- Closes the fan end of a motor to IP54 and carries its rear bearing.
- Datum: the frame's rear joint face and the shaft axis; distances run rearward.
- Frame: 110 mm bore, 117 mm outside.
- Bearing: 35 mm outside, at 9.5 to 20.5 mm, free to slide. A wave washer behind it, 1.7 mm high as fitted, pushes with 60 N. Side load: 170 N at the pump × 34 / 122 = 47 N.
- Shaft: 15 mm, passing through. A V-ring on it seals against a flat face at 25 mm.
- Winding: reaches back to 7.5 mm, 94 mm across.
- Tie bolts: three M4, 63.3 mm from the axis at 30°, 150° and 270°, heads at 13 mm.
- Cowl: 135 mm inside at 1 mm, narrowing by 1° a side; radial M4 screws at 90°, 210° and 330°, 7.5 mm back. Cooling air flows forward inside it.
- 10,000 a year.

A cup, a bearing hub and six ears in one piece suit die casting at 10,000 a year. A380 fills the walls, which are 3 to 4 mm with draft. Spigot and bearing seat are then turned in one chucking, so that the bearing runs true to the frame.

The cup is 25 mm deep because the V-ring needs its face there. The hub stands forward inside the cup. Its 35 mm seat ends at 22.2 mm, which holds bearing and wave washer and leaves a 2.8 mm floor.

The spigot is 109.96 mm in diameter, 0.04 mm under the frame's bore. The shaft hole is 15.6 mm, so the shaft clears it by 0.3 mm and the V-ring covers the gap.

Only the ears reach out to the cowl. Between them a 9 mm ring stays open for the cooling air, which a full flange would block. Three ears are drilled 4.5 mm for the tie bolts; the other three have blind M4 threads for the cowl.

CAD program (build123d, mm):

```python
"""Rear shield. With stock, the die casting before its spigot, face and bearing seat are turned.

The joint face is z = 0 and z points forward, into the frame, so the brief's rearward distances are negative z; y points up.
Names that end in _Y are stations that count rearward along the whole pump; REAR_Y is the joint face.
"""

import math
from build123d import *

REAR_Y = 178.5
COWL_Y = 179.5
REAR_BEARING_Y = 188
PITCH = {3: 0.5, 4: 0.7, 5: 0.8, 6: 1}  # ISO 261 coarse threads
M4_CLEAR = 4.5
EAR_THREAD = 7.5
BEARING_OD = 35
BEARING_W = 11
WAVE_H = 1.7
SHELL_R = 58.5
SPIGOT_PLAY = 0.04
SPIGOT_L = 3
SEAT_LEAD = (0.4, 1)
TIE_R = 63.3
TIE_ANGLES = (30, 150, 270)
COWL_ANGLES = (90, 210, 330)
REAR_L, REAR_HUB, REAR_HOLE, TIE_EAR_W, COWL_EAR_W, EAR_L = 25, 8, 15.6, 11, 7.5, 13
REAR_FLOOR = REAR_BEARING_Y + BEARING_W + WAVE_H - REAR_Y
STATOR_D = 110
COWL_R = 69.5
COWL_T = 2
COWL_DRAFT = 1
COWL_SCREW_Y = 186
DOWN = (Align.CENTER, Align.CENTER, Align.MAX)
OUTWARD = (Align.MIN, Align.CENTER)


def on_circle(radius, angle, centre=(0, 0)):
    return centre[0] + radius * math.cos(math.radians(angle)), centre[1] + radius * math.sin(math.radians(angle))


def slope(angle):
    return math.tan(math.radians(angle))


TIE_BOLTS = [on_circle(TIE_R, a) for a in TIE_ANGLES]


def cowl_seats(depth, station):
    """The planes of the three cowl screws, depth under the cowl's outside, for the piece at that station."""
    radius = COWL_R - depth - (COWL_SCREW_Y - COWL_Y) * slope(COWL_DRAFT)
    return [Plane((*on_circle(radius, a), station - COWL_SCREW_Y), (0, 0, 1), (*on_circle(1, a), 0)) for a in COWL_ANGLES]


def turn(*profile, mode=Mode.ADD):
    """Revolves (radius, z) points about z; a third number rounds that corner."""
    with BuildSketch(Plane.XZ) as half:
        Polygon(*[p[:2] for p in profile], align=None)
        for r, z, corner in (p for p in profile if len(p) == 3):
            fillet(half.vertices().sort_by_distance((r, z, 0))[0], corner)
    revolve(half.sketch.faces(), Axis.Z, mode=mode)


def drill(places, d, top, depth, face=Plane.XY):
    with Locations(*[face.location * Pos(x, y, top) for x, y in places]):
        Cylinder(d / 2, depth, align=DOWN, mode=Mode.SUBTRACT)


def tap(places, d, top, depth, face=Plane.XY):
    """Blind tapped holes, drilled two pitches deeper than the thread."""
    drill(places, d, top, depth, face)
    drill(places, d - PITCH[d], top, depth + 2 * PITCH[d], face)


def bored_seat(d, mouth, floor):
    """The (radius, z) points of a seat for a bearing or seal, with its lead-in."""
    return [(d / 2 + SEAT_LEAD[0], mouth), (d / 2, mouth + math.copysign(SEAT_LEAD[1], floor - mouth)), (d / 2, floor)]


stock = 0

spigot, seat = (STATOR_D - SPIGOT_PLAY) / 2 + stock, BEARING_OD / 2 - stock
ear = COWL_R - COWL_T - 0.02
with BuildPart() as shield:
    with BuildSketch(Plane.XY.offset(-EAR_L)):
        for angles, width in ((TIE_ANGLES, TIE_EAR_W), (COWL_ANGLES, COWL_EAR_W)):
            with PolarLocations(SHELL_R - 5, 3, angles[0]):
                Rectangle(20, width, align=OUTWARD)
    extrude(amount=EAR_L + stock, taper=-1.5)
    turn((0, 1), (ear + slope(COWL_DRAFT), 1), (ear - EAR_L * slope(COWL_DRAFT), -EAR_L), (0, -EAR_L), mode=Mode.INTERSECT)
    turn((REAR_HOLE / 2 - stock, -REAR_L), (54, -REAR_L, 6), (55, -3, 1), (SHELL_R - 0.2, -3), (SHELL_R, stock), (spigot + stock / 3, stock),
         (spigot, SPIGOT_L - 0.5), (spigot - 0.5, SPIGOT_L), (52.2, SPIGOT_L), (51, 3 - REAR_L, 3), (21.6, 3 - REAR_L, 1.5), (21, -REAR_HUB), (seat, -REAR_HUB),
         (seat - 1.4 * stock, stock - REAR_FLOOR), (REAR_HOLE / 2 - stock / 2, stock - REAR_FLOOR))
    if stock:
        with BuildSketch(Plane.XY.offset(-EAR_L)), Locations(*TIE_BOLTS):  # cored for the drill
            Circle((M4_CLEAR - stock) / 2)
        extrude(amount=EAR_L + stock, taper=1.5, mode=Mode.SUBTRACT)
    else:
        turn((0, -REAR_HUB), *bored_seat(BEARING_OD, -REAR_HUB, -REAR_FLOOR), (0, -REAR_FLOOR), mode=Mode.SUBTRACT)
        drill(TIE_BOLTS, M4_CLEAR, 0, EAR_L)
        for face in cowl_seats(COWL_T, REAR_Y):
            tap([(0, 0)], 4, 0, EAR_THREAD, face)

result = shield.part
```
